Design the board that books stand on in an open bookcase: 30 kg evenly spread, with no more than 1.5 mm of sag after years, in rooms that go from 35 to 65% humidity. From the middle of the bay, the side panels' inner faces lie at ±390.25 mm. Front and rear, the posts and the rails between them present faces 290 mm apart; the posts begin at ±360 mm. Each rail is 30 × 30 mm, bends with the board, and has a groove 8.2 mm high and 9 mm deep whose lower side is 18 mm below the rail's top. The board's top must be level with the rails. The shop's timber is at most 200 mm wide; 1200 boards are needed a year.

A solid board this wide moves, so the main question is where it is held. I use teak, glued up from strips with the grain along the length, 288 mm wide. The front edge is glued to its rail. The rear has 2 mm of room. From 35 to 65% humidity teak takes up about 5% of moisture, and flat-sawn strips swell about 0.186% for each of these: 288 × 0.93% = 2.7 mm. A board fitted at its driest would thus be 0.7 mm too wide and push the rear posts and rail outward. The boards must therefore be conditioned, cut to width and fitted at about 50% humidity. From there they swell 288 × 0.52% = 1.5 mm, which leaves 0.5 mm, and shrink about 1.2 mm, which leaves the rear tongue 8 - 2 - 1.2 = 4.8 mm deep in its groove.

The thickness is 18 mm, which puts the underside level with the grooves' lower side. Together with the rails the board sags 5 × 300 × 720³ / (384 × 10,000 × 274,000) = 0.53 mm, about 1.1 mm after creep.

Tongues 8 mm thick and 8 mm long run along the underside of both edges, so the top stays unbroken up to the rails. They stop 40 mm short of the ends. With their 5 mm root radius they clear the posts by about 5 mm.

The board is 779.5 mm long and fills the recesses between the posts, with 0.5 mm of play at each side panel.

CAD program (CadQuery, mm):

```python
"""Shelf."""

import cadquery as cq

WIDTH = 820
DEPTH = 360
RAIL_T = 30
END_PLAY = 0.5  # at the ends of boards
ROOM = 2  # for a wide board to swell
PANEL_T = 9.5
BOARD_T, TONGUE, TONGUE_INSET, TONGUE_R = 18, 8, 40, 5
BACK_T = 10
SPAN = DEPTH - 2 * RAIL_T - BACK_T  # between front and rear posts
SIDE_X = (WIDTH - RAIL_T) / 2  # middle of the side rails and panels
BOARD_W = SPAN - ROOM
SHELF_L = 2 * (SIDE_X - END_PLAY) - PANEL_T
ON_BASE = (True, True, False)
length = SHELF_L

# edge-glued boards, drawn as one piece
root_x = length / 2 - TONGUE_INSET
root_y = BOARD_W / 2
tongues = cq.Workplane("XY").box(
    length - 2 * TONGUE_INSET, BOARD_W + 2 * TONGUE, TONGUE, centered=ON_BASE
)
part = (
    cq.Workplane("XY")
    .box(length, BOARD_W, TONGUE, centered=ON_BASE)
    .union(tongues)
    .edges("|Z")
    .edges(
        cq.selectors.BoxSelector(
            (-root_x - 1, -root_y - 1, -1), (root_x + 1, root_y + 1, TONGUE + 1)
        )
    )
    .fillet(TONGUE_R)
    .union(cq.Workplane("XY").box(length, BOARD_W, BOARD_T, centered=ON_BASE))
)

result = part
```
